Each of the six liquid ports in the back wall of a pump module ends in a PTFE bulkhead fitting that needs a firm threaded seat on the 2 mm stainless wall, which has a 37 mm hole there. The fitting's M36 × 2 thread starts 3 mm behind its 46 mm hexagon and ends at 16 mm, and the hexagon must seat 16 mm outside the wall, so that the flare at the inner end meets its tube; line pressure of 6.9 bar on the 15.9 mm bore can push it outward with 136 N. A hatch cover begins 32 mm above the port's axis, neighbouring ports are at least 91 mm away, solvent may drip on the seat, and two modules a system at 30 systems a year make 360.

A 2 mm wall would hold just one turn of a thread with 2 mm pitch, so the thread needs a body of its own. I turn a plain ring from 304 hollow bar, which wastes little metal on a 36 mm thread, and weld it to the outside of the wall.

Its length is 16 mm, which sets the hexagon at the required distance. The fitting's thread engages over 13 mm, or 6.5 turns. That spreads the 136 N widely, which matters because the fitting's own thread is soft PTFE.

The outside diameter is 46 mm, equal to the hexagon across flats, so the hexagon bears on the ring's full face. It leaves 5 mm of metal outside the thread and laps the wall by 4.5 mm round the 37 mm hole, enough for the weld. The hatch cover stays 9 mm away.

The part in build123d (millimetres):

```python
"""Port coupling."""

from build123d import *

BULKHEAD_THREAD = 36
COUPLING_D = 46
COUPLING_L = 16


def outline(*corners):
    """A closed sketch through (x, y) or (x, y, radius); a negative radius is a chamfer."""
    with BuildSketch() as sketch:
        Polygon(*[corner[:2] for corner in corners], align=None)
        for x, y, radius in [corner for corner in corners if len(corner) == 3]:
            vertex = sketch.vertices().sort_by_distance((x, y, 0))[0]
            fillet(vertex, radius) if radius > 0 else chamfer(vertex, -radius)
    return sketch.sketch


def turned(*profile, mode=Mode.ADD):
    """Revolves a profile of (radius, z) about Z."""
    revolve(Plane.XZ * outline(*profile), Axis.Z, mode=mode)


def ring(inner, outer, z0, z1, mode=Mode.ADD):
    turned((inner / 2, z0), (outer / 2, z0), (outer / 2, z1), (inner / 2, z1), mode=mode)


with BuildPart() as part:
    ring(BULKHEAD_THREAD, COUPLING_D, 0, COUPLING_L)

result = part.part
```
